- Job: the floor of a small bare quadcopter frame. It joins four motors and carries everything else.
- Datum: centre of the rotor pattern, x forward, y left.
- Motors, on top: axes at (±35, ±44.2) mm; 19 mm across, 12 g, four M2 screws from below on a 9 mm circle. The shaft end needs a 4 mm clear hole.
- Standoffs, on top: 4 mm across, at (21.6, ±8.1) and (-27.8, ±5.8), with M2 screws from below.
- Circuit boards: four M2 screws on a 20 mm square, standing fast without nuts above the floor; or M2 screws on a 25.5 mm square turned 45 degrees.
- Camera hood: its lip needs a straight front edge at x = 32.8.
- Loads: 3.5 N up at each motor; 30 N up about 15 mm beyond one rotor axis, with 1.5 times margin. Bumps should reach this part before the motor.
- Mass: 20 g at most.
- Outdoor use; 500 a year. Carbon-fibre sheet isn't available.

The 30 N landing load decides this part. With carbon ruled out, I take woven glass-epoxy, FR4, at about 340 MPa, and drill and rout floor and arms from one sheet. The weave is turned 45 degrees, so fibres run nearly along the arms, which lie at 50.

Each arm is 6 mm wide and 3 mm thick. The load acts about 51 mm from the narrow root: 30 × 51 / 9 = 170 MPa, a margin of 2. At 2.5 mm thick it would be 1.4, too little; at 4 mm the plate would weigh about 23 g instead of 17.

The arm widens into lobes round the motor screws, then runs out to a blunt point 15.6 mm past the axis, beyond the motor's 9.5 mm radius. Side lobes carry two holes of the turned board pattern.

The 20 mm board holes are tapped M2, giving about seven turns in 3 mm, so the screws stand without nuts. All other screw holes are 2.2 mm clearance.

CAD program (build123d, mm):

```python
"""Bottom plate."""

import math
from build123d import *

MOTOR_X, MOTOR_Y = 35, 44.2
ARM_ANGLE = 50  # from the centre line
ARM_W = 6
PAD_CORNERS = [(-7.7, ARM_W / 2, 4.3), (-4.8, 7.2, 3.3), (0, 5.6, 4.6), (4.8, 7.2, 3.3), (7.3, 3.7, 4.2)]  # neck, two lobes, heel of the guard
GUARD_POINT = (18.1, 0, 1.2)
MOTOR_CIRCLE = 9  # 4 x M2 on a 9 mm circle, the base of 1204 and 1404 motors
M2_CLEAR = 2.2
SHAFT_HOLE = 4
PAD_SLOT_AT, PAD_SLOT_L, PAD_SLOT_W = 6.8, 4, 2
FLOOR_T = 3
FLOOR_NOSE = 32.8  # straight front edge under the camera hood
REAR_ROOT_Y, FRONT_ROOT_Y, ROOT_R = 12.1, 12, 2.3  # where the arms leave the body
SHOULDER_Y, SHOULDER_R = 17.6, 1.5  # where they meet the side lobe
FLOOR_TAIL = [(-29.4, 0, 2.3), (-32, 8.1, 2.8)]
SIDE_LOBE = [(-6.6, SHOULDER_Y, 1.5), (-3, 21, 1), (3, 21, 1), (6.6, SHOULDER_Y, 1.5)]
FLOOR_FRONT = [(21.3, FRONT_ROOT_Y, 8), (FLOOR_NOSE, 9.1, 1.2), (FLOOR_NOSE, 0, 0)]
FLOOR_VEE, FLOOR_VEE_R = [(6.2, 2.1), (2.9, 2.1), (-3.3, 7.1)], 0.9  # centres and radius of the opening's corners
BOARD_PITCH = 20  # 20 x 20 M2 flight controller stack; the holes are tapped, so that its screws stand fast
DIAMOND_PITCH = 25.5  # 25.5 x 25.5 M2 all-in-one board, turned 45 degrees
REAR_X, REAR_Y = -27.8, 5.8
FRONT_X, FRONT_Y = 21.6, 8.1
THREAD_D = 2
SIDES = (1, -1)
MOTORS = [(a * MOTOR_X, b * MOTOR_Y) for a in SIDES for b in SIDES]
PADS = [Location((x, y), math.copysign(ARM_ANGLE if x > 0 else 180 - ARM_ANGLE, y)) for x, y in MOTORS]
MOTOR_HOLES = [tuple((pad * hole).position)[:2] for pad in PADS for hole in PolarLocations(MOTOR_CIRCLE / 2, 4, 45).locations]
STANDOFFS = [(x, b * y) for x, y in ((FRONT_X, FRONT_Y), (REAR_X, REAR_Y)) for b in SIDES]
BOARD_SCREWS = [(a * BOARD_PITCH / 2, b * BOARD_PITCH / 2) for a in SIDES for b in SIDES]
DIAMOND_HOLES = [tuple(hole.position)[:2] for hole in PolarLocations(DIAMOND_PITCH / math.sqrt(2), 4).locations]
FLOOR_HOLES = [(M2_CLEAR, MOTOR_HOLES + DIAMOND_HOLES + STANDOFFS), (SHAFT_HOLE, MOTORS)]


def symmetric_outline(half):
    """A face from its left half, which starts and ends on the centre line, with its corners rounded."""
    corners = half + [(x, -y, r) for x, y, r in reversed(half) if y]
    with BuildSketch() as outline:
        Polygon(*[(x, y) for x, y, _ in reversed(corners)], align=None)
        for x, y, radius in corners:
            if radius:
                fillet(outline.vertices().sort_by_distance((x, y))[0], radius)
    return outline.sketch


def vee_openings(centres, radius):
    """A pair of slanted three-cornered openings, one on each side of the centre line."""
    with BuildSketch() as pair:
        Polygon(*centres, align=None)
        offset(amount=radius)
        mirror(about=Plane.XZ)
    return pair.sketch


def arm_corners(pad, start, end):
    """The corners round a left arm, from its root at the rear (y, radius) to its root at the front."""
    along = pad.x_axis.direction

    def placed(x, y, radius):
        spot = (pad * Pos(x, y)).position
        return spot.X, spot.Y, radius

    def root(side, y, radius):
        edge_x, edge_y, _ = placed(0, side * ARM_W / 2, 0)
        return edge_x + (y - edge_y) * along.X / along.Y, y, radius

    corners = [*PAD_CORNERS, GUARD_POINT, *[(x, -y, r) for x, y, r in reversed(PAD_CORNERS)]]
    return [root(1, *start), *[placed(*corner) for corner in corners], root(-1, *end)]


front_pad, _, rear_pad, _ = PADS
rear_arm = arm_corners(rear_pad, (REAR_ROOT_Y, ROOT_R), (SHOULDER_Y, SHOULDER_R))
front_arm = arm_corners(front_pad, (SHOULDER_Y, SHOULDER_R), (FRONT_ROOT_Y, ROOT_R))
outline = symmetric_outline(FLOOR_TAIL + rear_arm + SIDE_LOBE + front_arm + FLOOR_FRONT)
openings = vee_openings(FLOOR_VEE, FLOOR_VEE_R)
with BuildPart() as plate:
    extrude(outline, amount=FLOOR_T, dir=(0, 0, 1))
    with BuildSketch():
        add(openings)
        with Locations(*PADS), Locations((PAD_SLOT_AT, 0)):
            SlotOverall(PAD_SLOT_L, PAD_SLOT_W)
    extrude(amount=FLOOR_T, mode=Mode.SUBTRACT)
    for diameter, spots in FLOOR_HOLES:
        with Locations(*spots):
            Hole(diameter / 2)
    with Locations(*BOARD_SCREWS):
        Hole(THREAD_D / 2)

result = plate.part
```
